A robotic leg's thigh changes length as a 30 mm square bar slides in this guide. Datum: the knee axis and the bar's mid-plane. A knee plate closes the outer side 15.2 mm out, with M5 threads 20 mm either side at heights 76, 168 and 212. The bar's end stands 66 to 186 mm up and carries 150 N m; an M8 screw 212 mm up, in a groove along the bar's inner face, must stop its travel. At the shortest setting the hip axis is 350 mm up. Its turning guard has a 65 mm radius, as has the knee's, and a crank on the bar's inner face reaches 112 mm down. The crank is 28 mm wide up to 76 mm below the hip axis, where it flares at a 24 mm radius. The hip plate's inner face is also 15.2 mm out, and the guide swings past it. A thigh cuff slides sideways on a 15 x 44 mm tongue, 28.5 mm behind and 122 up, clamped by an M6 lever 9 mm inward of the mid-plane. One for each mirrored leg; 40 a year.

The bar needs a long grip at full stretch, yet at the shortest setting the hip's crank comes down into the same space. So the back stops at 232 mm, 6 short of the crank, while the flanks run on beside it to 280. That keeps 94 mm of bar inside.

Those free flanks set the strength. 150 N m over 94 mm presses one flank with 2.4 kN, 32 mm above its root. At 10 x 40 mm that is about 117 MPa, so it is milled from 6061-T6.

The groove is 30.1 mm wide. The top 30 mm of both flanks stands 2 mm lower, to pass the hip plate.

A lug on each side has the tongue's slot and lever thread, so one part fits either leg. Six M5 clearance holes and the M8 stop thread go in from the back.

CAD program (CadQuery, mm):

```python
"""Thigh channel. Its flanks run on past its back, so that they reach up beside the hip's crank. The cuff slides in the rear lug: there is one for each leg."""

import cadquery as cq

CLEAR = {3: 3.4, 4: 4.5, 5: 5.5, 6: 6.6, 8: 9, 10: 11, 12: 13.5}  # ISO 273
PLAY = 0.2
BAR = 30
PLATE_IN = BAR / 2 + PLAY
CHANNEL_W, CHANNEL_BACK, CHANNEL_SPAN, CHANNEL_FORK, CHANNEL_BOLTS = 50, -25, (66, 280), 232, (76, 168, 212)
CHANNEL_TIP = (30, 2)  # length and depth of a step: on the shortest thighs the rear flank's tip swings in behind the hip plate
SLIDE_W = BAR + 0.1  # between milled flanks; at full length 94 of the bar stay in
THIGH_STOP = 212
THIGH_STOP_SCREW = 8
THIGH_CUFF_Y = 122
CUFF_LEVER_Z = -9
TONGUE = (15, 44, 6)
TONGUE_X = -28.5
CUFF_LUG = (44, 56)


def both(v):
    return -v, v


def tongue_section(more):
    """The cuff slide's tongue, with so much room all round."""
    t, h, r = TONGUE
    return t + 2 * more, h + 2 * more, r + more


CHANNEL_SCREWS = [(x, y) for x in both((CHANNEL_W + BAR) / 4) for y in CHANNEL_BOLTS]

(low, top), w, (reach, length) = CHANNEL_SPAN, CHANNEL_W / 2, CUFF_LUG
under, over = (THIGH_CUFF_Y + y for y in both(length / 2))
height = PLATE_IN - CHANNEL_BACK
back = cq.Workplane("XY", origin=(0, 0, CHANNEL_BACK))

channel = (
    back.center(0, (low + top) / 2).rect(CHANNEL_W, top - low).extrude(height)
    .union(back.center(0, THIGH_CUFF_Y).rect(2 * reach, length).extrude(height))
)
inner_corners = cq.selectors.BoxSelector(
    (-w - 1, under - 1, CHANNEL_BACK), (w + 1, over + 1, PLATE_IN)
)
channel = (
    channel
    .edges("|Z").edges(inner_corners).fillet(7)
    .edges("|Z and (<X or >X)").fillet(10)
    .edges("|Z and (<Y or >Y)").fillet(4)
)

slide = (
    cq.Workplane("XY", origin=(0, (low + top) / 2, 0))
    .box(SLIDE_W, top - low, 2 * PLATE_IN)
)
fork = (
    back.center(0, top)
    .rect(SLIDE_W, 2 * (top - CHANNEL_FORK))
    .extrude(-CHANNEL_BACK)
    .edges("|Z").fillet(7)
)
tip = (
    cq.Workplane("XY", origin=(0, top - CHANNEL_TIP[0], PLATE_IN - CHANNEL_TIP[1]))
    .box(CHANNEL_W, *CHANNEL_TIP, centered=(True, False, False))
)
screws = back.pushPoints(CHANNEL_SCREWS).circle(CLEAR[5] / 2).extrude(height)
stop = back.center(0, THIGH_STOP).circle(THIGH_STOP_SCREW / 2).extrude(-CHANNEL_BACK)
channel = channel.cut(slide).cut(fork).cut(tip).cut(screws).cut(stop)

tongue_w, tongue_h, tongue_r = tongue_section(0.08)
for x, start in ((TONGUE_X, -reach), (-TONGUE_X, -TONGUE_X)):
    tongue = (
        back.center(x, THIGH_CUFF_Y)
        .rect(tongue_w, tongue_h)
        .extrude(height)
        .edges("|Z").fillet(tongue_r)
    )
    lever = (
        cq.Workplane("YZ", origin=(start, THIGH_CUFF_Y, CUFF_LEVER_Z))
        .circle(6 / 2)
        .extrude(reach + TONGUE_X)
    )
    channel = channel.cut(tongue).cut(lever)

result = channel
```
